Two planetary stages follow each other in a gearbox. This part links them: it carries the planets of the first and drives those of the second.
- First stage: three planets on hardened pins of 3.175 mm diameter, held at one end, on a radius of 8 mm.
- Second stage: three planets of 17 teeth, module 0.5, pressure angle 20 degrees, profile shift 0.25, 5.4 mm wide, on a radius of 7.25 mm, in a 46-tooth ring. The stage must reduce by about 5.2.
- 3.1 mm lies between the two sets of planets. Beyond the second set's near face, the next plate stands 5.55 mm away.
- The ring's teeth leave a 22.4 mm circle.
- No bearing is provided for it.
- It passes 0.23 N m at stall, in grease.
- The yearly need is 4,000.

A reduction of 5.2 with a 46-tooth ring asks for 11 teeth: 1 + 46/11 = 5.18. Since 46 + 11 divides by three, equally spaced planets fit. A profile shift of 0.3 suits the 7.25 mm radius.

So small a sun leaves little room for a joint to its plate, so both are pressed and sintered as one. With no bearing, the part floats and the three planets centre it, which shares the load between them. At 0.23 N m the tooth core, 4.55 mm across, sees only about 12 MPa in shear.

The plate is 2.8 mm thick in 3.1 mm of room, and 21.8 mm across to clear the ring. Only 1.3 mm of metal remains outside each pin hole, and the pins are pressed in by 0.015 mm. The part is therefore tempered tough after hardening, and the holes are honed. The sun is 5.2 mm long, chamfered at its tip to enter the planets.

CAD program (CadQuery, mm):

```python
"""Sun carrier. Carrier of the first stage and sun of the second; it floats between its planets."""

import math
import cadquery as cq

PRESSURE_ANGLE = 20
MODULE = 0.5
RING_TEETH = 46
PLANETS = 3
BACKLASH = 0.04
SUN_TEETH = (17, 11)
PLANET_TEETH = (14, 17)
SUN_SHIFT = 0.3
PLANET_AT = [MODULE * (RING_TEETH - n) / 2 for n in PLANET_TEETH]
PLANET_PIN = 3.175
PIN_PRESS = 0.015
TOOTH_LEAD = 0.4
TOOTH_LAND = 0.15
CARRIER_D = 21.8
CARRIER_T = (2.8, 3)
SUN_L = 5.2


def polar(radius, degrees):
    return radius * math.cos(math.radians(degrees)), radius * math.sin(math.radians(degrees))


def tooth_outline(module, teeth, shift=0.0, backlash=0.0):
    """An involute spur gear with one tooth on +x."""
    angle, pitch = math.radians(PRESSURE_ANGLE), module * teeth / 2
    base = pitch * math.cos(angle)
    tip, root = pitch + module * (1 + shift), pitch - module * (1.25 - shift)
    thickness = module * (math.pi / 2 + 2 * shift * math.tan(angle)) - backlash

    def half(radius):
        roll = math.acos(min(1, base / radius))
        return math.degrees(thickness / (2 * pitch) + math.tan(angle) - angle - math.tan(roll) + roll)

    low = base if base > root + 0.1 else root
    middle = (2 * low + tip) / 3
    step = 360 / teeth
    gear = cq.Workplane("XY").moveTo(*polar(root, -half(low)))
    for k in range(teeth):
        at = k * step
        if low > root:
            gear = gear.lineTo(*polar(low, at - half(low)))
        gear = (
            gear.threePointArc(polar(middle, at - half(middle)), polar(tip, at - half(tip)))
            .threePointArc(polar(tip, at), polar(tip, at + half(tip)))
            .threePointArc(polar(middle, at + half(middle)), polar(low, at + half(low)))
        )
        if low > root:
            gear = gear.lineTo(*polar(root, at + half(low)))
        gear = gear.threePointArc(polar(root, at + step / 2), polar(root, at + step - half(low)))
    return gear.close()


def turned(*points):
    """A round piece about z, from the (radius, z) points of its half section."""
    return cq.Workplane("XZ").polyline(points).close().revolve(360, (0, 0, 0), (0, 1, 0))


def tip_radius(teeth, shift):
    """Of a gear in the gearbox."""
    return MODULE * (teeth / 2 + 1 + shift)


def tooth_lead_in(tip, z, way, land=TOOTH_LAND):
    """The cutter of the chamfer at the teeth's ends; its land spares a punch or mould a feather edge."""
    foot = z - way * TOOTH_LEAD
    return turned((tip - land - TOOTH_LEAD, z), (tip - land, foot), (tip + 1, foot), (tip + 1, z))


sun = (
    tooth_outline(MODULE, SUN_TEETH[1], SUN_SHIFT, BACKLASH)
    .extrude(CARRIER_T[0] + SUN_L)
    .cut(tooth_lead_in(tip_radius(SUN_TEETH[1], SUN_SHIFT), CARRIER_T[0] + SUN_L, 1))
)

carrier = (
    cq.Workplane("XY")
    .circle(CARRIER_D / 2)
    .polarArray(PLANET_AT[0], 0, 360, PLANETS)
    .circle((PLANET_PIN - PIN_PRESS) / 2)
    .extrude(CARRIER_T[0])
    .union(sun)
)

result = carrier
```
